We're building a small geared motor for toys, and this is the housing behind its front plate. Datum: the joint with the plate, on the shaft axis; depths run backwards.

- A ring gear, 21.1 mm in diameter, enters first. Two keys at 45° and 225° reach radius 11.4, 2.1 mm wide and 1.95 deep. It must not turn under 0.11 N m.
- The DC motor, 20 mm in diameter, is fixed to the ring gear. Its rear boss ends at depth 38.0 and needs backing.
- The front plate has two spring hooks at 135° and 315°, 3.2 mm wide. They reach radius 12.25, catch at depth 5.6 and end at depth 7.6.
- The lead leaves downwards at depth 36.2, through a grommet with a 4.2 mm neck for a wall of about 1.2 mm.

A frame lies 12.1 mm below the axis, and is open where the lead comes out. Behind the housing a pump swings across at depth 40.1, with up to 0.2 mm of side play. The motor gets warm, and users never open it. 50,000 a year.

Everything enters from the front, so the housing is a cup, 39.8 mm deep, injection moulded in ABS and parted at its rim.

Outside it is a 23.6 mm square with 8.5 mm corners, which leaves 0.3 mm over the frame. The bore is 21.4 mm at the rim. On the flats the wall is 1.1 mm, and because bore and outside taper alike it stays so to the bottom. The corners are more than twice as thick, and that is where the joints go.

Two notches, 2.2 mm wide, hold the ring gear's keys. Each takes 0.11 N m / (2 × 10.7 mm) = 5.1 N. In the other two corners are ledges for the plate's hooks, at depth 5.5. A channel down the outside of each corner lets the mould form the ledge without a side core.

The 1.0 mm floor carries a small pad that ends 0.1 mm behind the motor's boss, so the motor can't work loose backwards. Outside, the floor stops 0.3 mm short of the pump, more than the pump's 0.2 mm of side play. A 1.2 mm floor would leave only 0.1 mm, and the pump could rub. One side core makes the lead's 4.2 mm hole.

The part in build123d (millimetres):

```python
"""Motor case. A cup from its rim (z = 0) backwards along -Z, with -Y downwards as fitted: two notches key the ring gear, two ledges take the clips, and a pad backs the DC motor."""

import math
from build123d import *

DRAFT = 0.6
PLAY = 0.2
MOTOR_WIDE, MOTOR_LONG, MOTOR_NOSE, MOTOR_CORNER, MOTOR_BORE = 23.6, 47.6, 7.8, 8.5, 21.4
MOTOR_LEAD = 44.0               # the lead leaves the underside so far behind the front plate's front face, which lies MOTOR_NOSE ahead of the rim; the pump swings across the back
PLANET_FACE = 2.25
CARRIER_PLATE = 1.2
STAGE = PLANET_FACE + CARRIER_PLATE + 2 * PLAY
RING_FLOOR = -MOTOR_NOSE - PLAY - 2 * STAGE
CAN_FACE = RING_FLOOR - 3.1
CAN_LONG = 25.0
CASE_FLOOR = 1.0                # inwards from the outside, which MOTOR_LONG sets; with 47.8 there the pump, with its side play, could rub on it
GROMMET = 4.2
CLIP_ANGLES, CLIP_R, CLIP_WIDE, CLIP_LONG = (135, 315), 11.7, 3.2, 5.6   # the front plate's hooks clip into the case
DOWN = (Align.CENTER, Align.CENTER, Align.MAX)
ALONG_Y = (90, 0, 0)
SLOPE = math.tan(math.radians(DRAFT))


def turned(*points):
    """A solid of revolution about Z from (radius, z) points."""
    with BuildPart() as body:
        with BuildSketch(Plane.XZ):
            Polygon(*points, align=None)
        revolve(axis=Axis.Z)
    return body.part


def motor_outline(z):
    """The case's section, drafted from z = 0."""
    inset = abs(z) * SLOPE
    with BuildSketch(Plane.XY.offset(z)) as outline:
        RectangleRounded(MOTOR_WIDE - 2 * inset, MOTOR_WIDE - 2 * inset, MOTOR_CORNER - inset)
    return outline.sketch


def clip_ways(z, inner, outer, wide, deep, taper):
    """A drafted channel at each clip, between two radii, from z down."""
    with BuildPart() as ways:
        with BuildSketch(Plane.XY.offset(z)):
            with Locations([Rot(0, 0, angle) * Pos((inner + outer) / 2, 0) for angle in CLIP_ANGLES]):
                Rectangle(outer - inner, wide)
        extrude(amount=-deep, taper=taper)
    return ways.part


def case_slots():
    return clip_ways(0, CLIP_R - 2, CLIP_R + 0.15, CLIP_WIDE + 0.4, CLIP_LONG + 2.4, DRAFT)


def grommet_seat():
    """Half the case's width where the lead leaves it."""
    return MOTOR_WIDE / 2 - (MOTOR_LEAD - MOTOR_NOSE) * SLOPE


deep = MOTOR_LONG - MOTOR_NOSE
floor, pad = CASE_FLOOR - deep, CAN_FACE + MOTOR_NOSE - CAN_LONG - 2.1
with BuildPart() as case:
    loft([motor_outline(z) for z in (0, -deep)], ruled=True)
    add(turned((0, 0), (MOTOR_BORE / 2, 0), (MOTOR_BORE / 2 - deep * SLOPE, floor), (3, floor), (2.9, pad), (0, pad)), mode=Mode.SUBTRACT)
    with PolarLocations(MOTOR_BORE / 2, 2, 45):
        Box(1.6, 2.2, 2, align=DOWN, mode=Mode.SUBTRACT)
    add(case_slots(), mode=Mode.SUBTRACT)
    add(clip_ways(0.1 - CLIP_LONG, CLIP_R + 0.02, CLIP_R + 3, CLIP_WIDE + 0.4, deep, -DRAFT), mode=Mode.SUBTRACT)
    with Locations((0, -grommet_seat(), MOTOR_NOSE - MOTOR_LEAD)):
        Cylinder(GROMMET / 2, 4, rotation=ALONG_Y, mode=Mode.SUBTRACT)

result = case.part
```
